- Seals a round lead, 6.5 mm across, where it leaves a plastic motor cover. The same piece serves two outlets.
- Datum: inner face of the cover wall, on the lead's axis.
- The hole in the wall is 8 mm across. In one cover it runs straight through a wall about 2.1 mm thick; in the other it has a 0.3 mm chamfer at the datum face and narrows to 6.9 mm at a depth of 2.3 mm.
- Inside the cover a metal flange crimped on the lead, at least 9.2 mm square, stands 1 mm from the datum. When the lead is pulled, it pushes toward the wall.
- The lead is bent and tugged in use, and the joint must keep to IP65.
- Up to about 107 °C, occasional oil.
- 100,000 a year.

Water can pass along the jacket or along the hole, so the rubber has to press on both. The neck is 8.4 mm across in an 8 mm hole and sits on the jacket with a 6.5 mm bore. Its wall goes from 0.95 to 0.75 mm, a squeeze of about a fifth.

A rim makes a second seal. It is 9.4 mm across, so it overlaps the straight hole by 0.7 mm all round, and the chamfered one by 0.4 mm. At 1.2 mm it is thicker than the 1 mm between wall and flange, so it is squeezed by a sixth, and a pull on the lead only presses it harder.

The neck is 1.7 mm long, or 37 mm³. A neck of 2.3 mm, as deep as the hole that narrows, would be too long: rubber keeps its volume, and 50 mm³ would have only about 40 mm³ of room there, so it would push the rim off the wall or creep out along the lead. Squeezed, the 1.7 mm neck still fills the 2.1 mm wall of the other cover. A 0.3 mm chamfer leads it in. Nitrile stands oil; 107 °C is near its limit. The piece is compression-moulded, parted at the rim's shoulder.

CAD program (CadQuery, mm):

```python
"""Cable bush."""

import cadquery as cq

LEAD_IN = 0.3  # chamfer of the neck's tip
CABLE_D = 6.5
BUSH_D = 8.4
BUSH_L = 1.7  # shorter than the hole: the squeezed rubber needs room to lengthen
BUSH_RIM_D = 9.4
BUSH_RIM_T = 1.2

# on XZ the points are radius and height
bush = (
    cq.Workplane("XZ")
    .polyline([
        (CABLE_D / 2, -BUSH_RIM_T),
        (BUSH_RIM_D / 2, -BUSH_RIM_T),
        (BUSH_RIM_D / 2, 0),
        (BUSH_D / 2, 0),
        (BUSH_D / 2, BUSH_L - LEAD_IN),
        (BUSH_D / 2 - LEAD_IN, BUSH_L),
        (CABLE_D / 2, BUSH_L),
    ])
    .close()
    .revolve(360, (0, 0, 0), (0, 1, 0))
)

result = bush
```
